An operator sets the height of a tape head by turning an M8 screw from the top, 1.25 mm a turn. Design what the fingers hold.

The screw ends in a plain 5.97 mm journal that enters your part by 15 mm. It has a flat, 2.5 mm from the axis, over the top 13 mm. Below your part lies a felt washer, 17 mm across, on which the part's flat underside must press to stop the screw from creeping. The part's height on the journal is set at assembly.

Turning takes up to 0.1 N m with a full roll of tape aboard. Settings of about 0.1 mm must be easy. When the slide is fully up, a plate stands 16 mm in front of the axis and two lugs 16.5 mm to the sides; the plate reaches 2 mm and the lugs reach 10.5 mm above your part's underside. Dry bench use with clean hands, a few times a day. Yearly need: 100.

The plate at 16 mm limits the radius, so I take 30 mm diameter and leave 1 mm. At that rim 0.1 N m needs 0.1 / 0.015 = 7 N, easy for two fingers. A step of 0.1 mm is 29 degrees, or 7.5 mm at the rim.

A wider head would fit above the lugs, but it takes thicker bar, and 7 N does not call for it. So the knob stays straight and is 35 mm tall, which leaves about 24 mm to hold above the lugs. It is turned from 6061 bar with 1.5 mm chamfers and anodised black. Eighteen shallow flutes, 0.7 mm deep, are milled around the lower 14 mm.

The bore is blind, so the top stays closed. It is reamed to 6 mm and 16 mm deep, 1 mm more than the journal needs, which lets the knob be pushed down on the felt before it is fixed. An M4 thread crosses 8 mm above the underside, and its set screw bears on the journal's flat.

The part in FreeCAD (millimetres):

```python
"""Z knob."""

import FreeCAD as App
import Part
from FreeCAD import Vector

DOWN = Vector(0, 0, -1)
RIGHT = Vector(1, 0, 0)
LEAD_IN, REAM_STOCK = 0.4, 0.1
KNOB_D = 30
KNOB_H = 35
KNOB_SCREW = 8


def drilled(shape, place, way, d, depth):
    return shape.cut(Part.makeCylinder(d / 2, depth, place, -way))


def coned(shape, place, way, d, mouth):
    return shape.cut(Part.makeCone(mouth / 2, d / 2, (mouth - d) / 2, place, -way))


def seat(shape, place, way, d, depth):
    """A reamed or bored hole with a lead-in."""
    shape = drilled(shape, place, way, d, depth)
    return coned(shape, place, way, d, d + 2 * LEAD_IN)


def dowelled(shape, place, way, d, depth):
    """A blind reamed hole with room under the reamer."""
    shape = seat(shape, place, way, d, depth)
    return drilled(shape, place, way, d - REAM_STOCK, depth + 1)


r, edge = KNOB_D / 2, 1.5
profile = Part.makePolygon([
    Vector(0, 0, 0),
    Vector(r - edge, 0, 0),
    Vector(r, 0, edge),
    Vector(r, 0, KNOB_H - edge),
    Vector(r - edge, 0, KNOB_H),
    Vector(0, 0, KNOB_H),
    Vector(0, 0, 0),
])
part = Part.Face(profile).revolve(Vector(0, 0, 0), Vector(0, 0, 1), 360)

# finger flutes
flute = Part.makeCylinder(3.5, 14, Vector(KNOB_D / 2 + 2.8, 0, 0))
part = part.cut([flute.rotated(Vector(0, 0, 0), Vector(0, 0, 1), i * 360 / 18) for i in range(18)])

part = dowelled(part, Vector(0, 0, 0), DOWN, 6, 16)
# A thread at its major diameter
part = drilled(part, Vector(KNOB_D / 2, 0, KNOB_SCREW), RIGHT, 4, KNOB_D / 2)

result = part
Part.show(result)
```
